- Coloured accent panel on the right flank of a robotic mower's shell. The brand changes its colour between retail chains.
- Datum: ground under the rear axle; x forward, y left, z up, mm.
- Behind it, from x 99 forward: a flat skirt panel 3.2 thick, its outer face through y -206 at z 155, leaning inward 2° as it rises. Further back the skirt steps outward: the step's foot runs through (45,-226,262), (70,-221,253), (99,-215,239), and the face above the step stands at about y -207 at (x, z) = (60, 268).
- Holes of 4.5 in that panel, square to it, at (x, z) = (135, 258.5), (222, 250), (289, 212), for 3.9 thread-forming screws driven from inside.
- Above and ahead: the hood's edge, through (33,-236,275.5), (102,-234,274), (185,-230,270), (241,-227,263), (269,-226,251), (297,-225.5,225), (331,-225.5,178). The panel follows this line.
- No fastener may show.
- Load: knocks and a hand's push. Full sun, rain, 0–50 °C.
- 6,000 a year.

The colour has to change without paint and last in the sun, so the panel is ASA, coloured through and injection moulded. A new colour is then a change of granulate in the same tool.

The upper edge follows the hood's edge at a distance of 2.4 mm. A band about 4 mm wide runs beneath it, and below that the face falls back toward the skirt. The wall is 2.5 mm throughout. That is enough between the three screws, but not at the tail: behind the first screw 102 mm of the panel would hang free. With a second moment of area of about 50 mm⁴ and 2,200 MPa for ASA, one newton square to the face would move the tip 102³ / (3 × 2,200 × 50) = 3 mm, so a hand's push would drive it against the hood. A fourth boss therefore stands at (x, z) = (60, 267), 7.6 mm across and cored like the others but without a screw. Its shoulder is cut to the slope of the skirt, on which it rests at about y -208. The skirt leans inward by nearly 30° there and a push moves the tail up as well as in, so a plain tip would slide up toward the hood. The boss therefore ends in a spigot 5.5 mm across and 6 mm long. The skirt's designer is asked for a 6 mm hole for it, through the wall at the same (x, z) and square to the flat panel like the other three.

The boss alone would leave 27² × (3 × 75 + 4 × 27) / (12 × 2,200 × 50) = 0.18 mm per newton at the tip. The gap to the hood is 2.4 mm at the face, but behind it the hood's edge slants down and the panel's slants up, which leaves 0.9 mm, and 5 N would close that. So a rib 1.5 mm thick and 10 mm deep runs behind the crease under the band, from x 41 to the first screw. It raises the second moment of area to about 250 mm⁴, and a push of 50 N moves the tip 50 × 0.18 × 50 / 250 = 1.8 mm. From about 25 N the tip can therefore still touch the hood. Try a hand's push there on the first mouldings.

Three bosses reach back from the wall to the skirt panel, 7.5 mm across at the tip, each with a blind 3.1 mm hole for its screw. The screws come from inside, so the face stays whole. All bosses stand square to the skirt panel, and the mould opens along them: no slide is needed, although the face is curved.

The part in build123d (millimetres):

```python
"""Right trim, in the frame of the skirt panel's outer face: the origin is at (0, -206, 155) from the datum, x forward, y up the panel, z outward."""

import functools
import math
from bisect import bisect
from itertools import accumulate
from build123d import *

LEAST_DRAFT = 0.6
BOSS_D = 8.5
PILOT_D = 3.1
SKIRT_DRAFT = 2
PANEL_Y, PANEL_Z = -206, 155  # the flat side panel passes through this line
HOOD_SIDE = [(33, -236, 275.5), (102, -234, 274), (185, -230, 270), (241, -227, 263), (269, -226, 251), (297, -225.5, 225), (314, -225.5, 202), (331, -225.5, 178)]
TRIM_WALL, TRIM_BAND = 2.5, 5
TRIM_FOOT = [(35, -231.5, 267), (66, -224, 258.5), (99, -213, 246.5), (140, -206.5, 244), (185, -206.5, 241), (238, -207, 233), (256, -207, 225), (272, -207.5, 211), (286, -208.5, 194), (300, -210, 177.5)]
TRIM_SCREWS = [(135, 258.5), (222, 250), (289, 212)]  # (x, z)
TAIL_BOSS, TAIL_SPIGOT_D = (60, 267), 5.5  # (x, z) of a boss without a screw, whose spigot enters a 6 mm hole in the skirt
TAIL_SHOULDER, TAIL_ROOT = (6.2, (0.3, 0.7, 1)), 31.6  # height and slope of its seat on the skirt; its root ends inside the band
TAIL_RIB = (1.5, 1.2, 2.2, 14)  # thickness at root and tip, and how far these lie behind the crease under the band


def tan(degrees):
    return math.tan(math.radians(degrees))


def peg(x, y, d, z0, z1, draft=LEAST_DRAFT):
    """A drafted round boss or core pin from its root at z0 to its tip at z1, where it is d across."""
    return Solid.make_cone(d / 2 + abs(z1 - z0) * tan(draft), d / 2, abs(z1 - z0), Plane((x, y, z0), x_dir=(1, 0, 0), z_dir=(0, 0, z1 - z0)))


def pilot(x, y, d, mouth, floor):
    """A cored hole for a thread-forming screw, which is d across where the thread bites."""
    return peg(x, y, d - 2 * (abs(floor - mouth) - 5) * tan(LEAST_DRAFT), mouth, floor)


def flowing(rows, steps):
    """A smooth run of values through the rows (place, value, ...), which never overshoots them."""
    gaps = [b[0] - a[0] for a, b in zip(rows, rows[1:])]
    rates = [[(v - u) / h for u, v in zip(a[1:], b[1:])] for a, b, h in zip(rows, rows[1:], gaps)]
    slopes = [rates[0], *([3 * (g + h) / ((g + 2 * h) / p + (2 * g + h) / q) if p * q > 0 else 0 for p, q in zip(a, b)] for a, b, g, h in zip(rates, rates[1:], gaps, gaps[1:])), rates[-1]]
    run = []
    for place in steps:
        k = min(max(bisect([r[0] for r in rows], place) - 1, 0), len(gaps) - 1)
        t, h = (place - rows[k][0]) / gaps[k], gaps[k]
        run.append([(1 + 2 * t) * (1 - t) ** 2 * a + t * (1 - t) ** 2 * h * p + t * t * (3 - 2 * t) * b + t * t * (t - 1) * h * q for a, b, p, q in zip(rows[k][1:], rows[k + 1][1:], slopes[k], slopes[k + 1])])
    return run


def along(points, count, first=0, last=-1):
    """Evenly spaced points on a smooth line through the given ones."""
    run = [0, *accumulate(math.dist(a, b) for a, b in zip(points, points[1:]))]
    return [Vector(*p) for p in flowing([(s, *p) for s, p in zip(run, points)], [run[first] + (run[last] - run[first]) * k / count for k in range(count + 1)])]


def sculpted(rows, blends, thickness, spans, closed=True):
    """A wall of even thickness behind a skin that is lofted through rows of points.
    blends: for each row the reach of its rounded crease to either side, 0 for a sharp one, None where the skin flows through it."""
    count = len(rows[0])

    def behind(j, i):
        row = rows[j]
        way = row[(i + 1) % count] - row[i - 1] if closed else row[min(i + 1, count - 1)] - row[max(i - 1, 0)]
        a, b = ((rows[k + 1][i] - rows[k][i]).cross(way).normalized() for k in (max(j - 1, 0), min(j, len(rows) - 2)))
        return row[i] + (a + b) * (thickness / (1 + a.dot(b)))

    def bands(skin):
        found = [[skin[0]]]
        for j, blend in list(enumerate(blends))[1:]:
            if blend:
                before, after = ([p + (q - p) * min(blend / (rows[k][i] - rows[j][i]).length, 0.4) for i, (p, q) in enumerate(zip(skin[j], skin[k]))] for k in (j - 1, j + 1))
                found[-1].append(before)
                found += [[before, [(a + b + c * 2) / 4 for a, b, c in zip(before, after, skin[j])], after], [after]]
            else:
                found[-1].append(skin[j])
                found += [[skin[j]]] if blend == 0 and j < len(rows) - 1 else []
        return found

    def curve(row, first, last):
        padded = [row[-1], *row, *row[:2]] if closed else [row[0] * 2 - row[1], *row, row[-1] * 2 - row[-2]]
        p = padded[first:last + 3]
        poles = [(p[0] + p[1] * 4 + p[2]) / 6, (p[1] * 2 + p[2]) / 3, *p[2:-2], (p[-2] * 2 + p[-3]) / 3, (p[-1] + p[-2] * 4 + p[-3]) / 6]
        return Edge.make_bspline(poles, [0] * 3 + [k / (last - first) for k in range(last - first + 1)] + [1] * 3, 3)

    back = [[behind(j, i) for i in range(count)] for j in range(len(rows))]
    strips = [*bands(rows), [rows[-1], back[-1]], *bands(back), [back[0], rows[0]]]
    cuts = [round((count - (not closed)) * k / spans) for k in range(spans + 1)]
    faces = []
    for strip in strips:
        curves = [[curve(row, first, last) for first, last in zip(cuts, cuts[1:])] for row in strip]
        faces += map(Face.make_surface_from_curves, *curves) if len(curves) == 2 else Shell.make_loft([Wire(c) for c in curves]).faces()
    if not closed:
        for end in (0, -1):
            corners = [row[end] for strip in strips for row in strip]
            on_end = lambda v: min((v.center() - c).length for c in corners) < 1e-4
            edges = [e for f in faces for e in f.edges() if all(map(on_end, e.vertices()))]
            front = len(bands(rows))
            faces += [Face.make_surface_from_curves(a, b) for a, b in zip(edges[:front], edges[front + 1:-1])]
    return Solid(Shell(faces))


def within(wall, body, start, way, share=0.5):
    """The body, cut off a share of the way through the wall that the line from start meets."""
    (near, normal), (far, _) = sorted(wall.find_intersection_points(Axis(start, way)), key=lambda hit: (hit[0] - Vector(start)).dot(Vector(way)) % 5000)[:2]
    return body.split(Plane(near + (far - near) * share, z_dir=normal), keep=Keep.TOP)


def panel_y(z):
    return PANEL_Y + (z - PANEL_Z) * tan(SKIRT_DRAFT)


PANEL = Plane((0, PANEL_Y, PANEL_Z), x_dir=(1, 0, 0), z_dir=(0, -1, tan(SKIRT_DRAFT)))
TRIM_SPOTS = [PANEL.to_local_coords(Vector(x, panel_y(z), z)) for x, z in TRIM_SCREWS]
TAIL_SPOT = PANEL.to_local_coords(Vector(TAIL_BOSS[0], panel_y(TAIL_BOSS[1]), TAIL_BOSS[1]))


@functools.cache
def trim_body():
    top = along(HOOD_SIDE, 40)
    ways = [(top[min(i + 1, 40)] - top[max(i - 1, 0)]).normalized() for i in range(41)]
    below = lambda by: [p + Vector(w.Z, 0, -w.X) * by for p, w in zip(top, ways)]
    rows = [[PANEL.to_local_coords(p) for p in row] for row in (along(TRIM_FOOT, 40), [p + Vector(0, 0.8, 0) for p in below(TRIM_BAND + 1.5)], below(2.4))]
    wall = sculpted(rows, [0, 1.5, 0], TRIM_WALL, 2, closed=False)
    at, (seat, slope), (root, tip, near, far) = TAIL_SPOT, TAIL_SHOULDER, TAIL_RIB
    below_crease = (at.X, at.Y - 3, -5)  # the tail's boss is cut to the wall's lower face
    tail_boss = peg(at.X, at.Y, BOSS_D - 1, TAIL_ROOT, 0).split(Plane((at.X, at.Y, seat), z_dir=slope), keep=Keep.TOP)
    tail_rib = Solid.make_loft([Wire.make_polygon([(p.X, p.Y - root / 2, p.Z - near), (p.X, p.Y + root / 2, p.Z - near), (p.X, p.Y + tip / 2, p.Z - far), (p.X, p.Y - tip / 2, p.Z - far)])
                                for p in (rows[1][1], rows[1][12])], ruled=True)  # from the tail to the first screw
    with BuildPart() as trim:
        add(wall)
        add([within(wall, peg(p.X, p.Y, BOSS_D - 1, 40, 0), (p.X, p.Y, -5), (0, 0, 1)) for p in TRIM_SPOTS])
        add([within(wall, tail_boss, below_crease, (0, 0, 1)), peg(at.X, at.Y, TAIL_SPIGOT_D, 12, 0), tail_rib])
        add([within(wall, pilot(p.X, p.Y, PILOT_D, 0, 25), (p.X, p.Y, -5), (0, 0, 1), 0.15) for p in TRIM_SPOTS], mode=Mode.SUBTRACT)
        add(within(wall, pilot(at.X, at.Y, PILOT_D, 0, 40), below_crease, (0, 0, 1), 0.15), mode=Mode.SUBTRACT)  # this core only keeps the boss from sinking the face
    return trim.part


result = trim_body()
```
